The backbone of a rolling, ball-shaped robot head; everything in the head hangs on it.

Datum: roll axis, head's centre at z = 0, forward positive.
- Two 50 x 65 x 7 bearings, outermost faces at z = -55 and -29.
- Motor plates for the throwing wheels: seats at z = -25, at (35, 22), (27, 70) and opposite.
- Circuit board: same level, at (71, 10), (65, -41), (36, -41).
- Two spring leaves, 5 mm wide: same level, 41 mm radius, at 122° and 302°, pointing at the axis.
- Behind, at z = -47: a ring gear (bore 71.3 mm; screws at 50 mm radius, 140°, 210°, 283°) and the rear shell (76 mm radius, 15° and every 90°).
- Stop: a fixed tab at 270°, 62 to 64 mm radius, 10 mm wide, up to z = -49. Roll is 0 to 135°, plus 3° at each end.

The shell's inner radius is 95 mm. The head weighs 1.1 kg, centred near z = 0. 4,000 a year.

Wheels and bearings must stay true to each other, so one moulding holds both. PA6-GF30 gives the stiffness.

Its base is a disc of 81 mm radius and 3 mm thickness at z = -47, which just fits the shell there. A sleeve through its middle takes both bearings. Their centres are 19 mm apart, and the head's weight acts 51.5 mm ahead of the rear one, so the front one bears 10.8 N x 51.5 / 19 = 29 N, little for such a bearing. The seats are moulded with stock and bored to 64.92 mm, because draft would spoil the fit. A shoulder between them sets the distance.

Seven posts rise 19 mm to z = -25 for motor plates and board. Ten radial ribs, highest at the sleeve, stiffen the disc. Each spring leaf has a slimmer post and a 5.2 mm notch in a cross rib, which keeps it pointing at the axis.

Behind the disc, two lugs 8 mm high overlap the fixed tab by 6 mm and end the roll 3° past each end.

The part in CadQuery (millimetres):

```python
"""Wheel frame."""

import math
import cadquery as cq

ROLL_RANGE = (0, 135)
HEAD_OUT = 108
THICK = 3
DRAFT = 1
FINE = 0.6
BOSS = 6.4
PILOT = 2.3
CLEAR = 3.2
PRESS = 0.08  # interference of a press fit in a moulding
SMALL_PILOT = 1.7
SHEET = 2
BEARING = (50, 65, 7)  # 6810
SEATS = (7, 26)
SLEEVE_R = 35.5
SHOULDER_R = 31.2
OVERRUN = 3
CARRIER_FRONT = -44
HEAD_REAR = -HEAD_OUT - CARRIER_FRONT
REAR_SCREWS = [(76, a) for a in range(15, 360, 90)]
PLATE_Z, PLATE_R, POST_Z = -47, 81, -25
STOP_TAB, STOP_LUG = (62, 10, 15), (6, 8)  # the roll's stop: radius, width and height of the tab, diameter and height of its lugs
RING_SCREWS = [(50, 140), (50, 210), (50, 283)]
STOP_POSTS, STOP_LEAF = [(41, 122), (41, 302)], (5, 12.5, 60, 19.5)  # the ball stops: width, foot, angle and length of each leaf
MOTOR_POSTS = [(35, 22), (27, 70)]
DRIVER_AT = (53, -16, POST_Z)
DRIVER_HOLES = [(18, 26), (12, -25), (-17, -25)]


def tan(angle):
    return math.tan(math.radians(angle))


def polar(r, angle):
    return r * math.cos(math.radians(angle)), r * math.sin(math.radians(angle))


def round_about(spots):
    return [polar(*spot) for spot in spots]


def level(z):
    return cq.Workplane("XY", origin=(0, 0, z))


def pegs(spots, d, root, tip):
    """Pins of diameter d at their tips, thicker by the draft toward their roots."""
    length = abs(tip - root)
    way = cq.Vector(0, 0, 1 if tip > root else -1)
    cone = cq.Solid.makeCone(d / 2 + length * tan(FINE), d / 2, length, cq.Vector(0, 0, 0), way)
    return level(root).pushPoints(spots).eachpoint(lambda loc: cone.moved(loc), True)


def pilots(spots, mouth, floor, d=PILOT):
    """Cored holes for tapping screws, narrowing from their mouth by the draft."""
    return pegs(spots, d + 0.05 - 2 * abs(floor - mouth) * tan(FINE), mouth, floor)


def turned(corners):
    """A profile of (r, z) corners turned about Z."""
    return cq.Workplane("XZ").polyline(corners).close().revolve(360, (0, 0, 0), (0, 1, 0))


def moved(spots, by):
    return [(u + by[0], v + by[1]) for u, v in spots]


def bearing_bore(upper, lower):
    """Seats for two 6810 bearings whose faces lie at upper and lower, and a shoulder between them."""
    r, wide = (BEARING[1] - PRESS) / 2, BEARING[2]
    return turned([
        (0, upper),
        (r + 0.5, upper),
        (r, upper - 0.5),
        (r, upper - wide),
        (SHOULDER_R + 0.15, upper - wide),
        (SHOULDER_R, lower + wide),
        (r, lower + wide),
        (r, lower + 0.5),
        (r + 0.3, lower),
        (0, lower),
    ])


def stop_lugs():
    """The centres of the two lugs that end the roll against the fixed tab."""
    r = STOP_TAB[0] + SHEET / 2
    reach = OVERRUN + math.degrees(math.asin((STOP_TAB[1] + STOP_LUG[0]) / 2 / r))
    return round_about([(r, -90 - ROLL_RANGE[0] + reach), (r, -90 - ROLL_RANGE[1] - reach)])


def frame_posts():
    return MOTOR_POSTS + [(-x, -y) for x, y in MOTOR_POSTS] + moved(DRIVER_HOLES, DRIVER_AT)


def make_wheel_frame():
    rear, front, top = HEAD_REAR + SHEET + SEATS[0], HEAD_REAR + SHEET + SEATS[1] + BEARING[2], PLATE_Z + THICK
    frame = (
        level(PLATE_Z)
        .circle(PLATE_R)
        .pushPoints(round_about(REAR_SCREWS))
        .circle(CLEAR / 2)
        .extrude(THICK)
    )
    frame = frame.union(turned([
        (0, rear),
        (SLEEVE_R - 0.1, rear),
        (SLEEVE_R, PLATE_Z),
        (SLEEVE_R, top),
        (SLEEVE_R - 0.2, front),
        (0, front),
    ]))

    rib_side = (
        cq.Workplane("XZ")
        .polyline([(SLEEVE_R - 1, top - 1), (PLATE_R - 4, top - 1), (PLATE_R - 4, top + 2), (SLEEVE_R - 1, top + 11)])
        .close()
        .extrude(2, both=True)
    )
    rib = level(top - 1).center(60, 0).rect(60, 2.2).extrude(13, taper=DRAFT).intersect(rib_side)
    for angle in (0, 55, 85, 165, 180, 235, 265, 345, *(a for _, a in STOP_POSTS)):
        frame = frame.union(rib.rotate((0, 0, 0), (0, 0, 1), angle))

    frame = frame.union(pegs(frame_posts(), BOSS, top, POST_Z))

    height = POST_Z + 1 - top
    spread = 2 * height * tan(FINE)
    notch = (
        cq.Workplane("XY")
        .box(60, STOP_LEAF[0] + 0.2, -POST_Z, centered=(False, True, False))
        .translate((0, 0, POST_Z))
    )
    for r, a in STOP_POSTS:  # a notch in the cross rib keeps each ball stop straight
        cross_rib = (
            level(top)
            .center(r, 0)
            .rect(1.6 + spread, 8.8 + spread)
            .extrude(height, taper=FINE)
            .cut(notch)
        )
        frame = frame.union(cross_rib.rotate((0, 0, 0), (0, 0, 1), a))

    return (
        frame
        .union(pegs(round_about(STOP_POSTS), 5, top, POST_Z))
        .cut(pilots(round_about(STOP_POSTS), POST_Z, POST_Z - 12, d=SMALL_PILOT))
        .union(pegs(round_about(RING_SCREWS), BOSS, top, top + 5))
        .union(pegs(stop_lugs(), STOP_LUG[0], PLATE_Z, PLATE_Z - STOP_LUG[1]))
        .cut(pegs(stop_lugs(), 2.2, PLATE_Z - STOP_LUG[1], PLATE_Z))
        .cut(bearing_bore(front, rear))
        .cut(pilots(frame_posts(), POST_Z, top))
        .cut(level(PLATE_Z).pushPoints(round_about(RING_SCREWS)).circle(PILOT / 2).extrude(THICK + 5))
    )


result = make_wheel_frame()
```
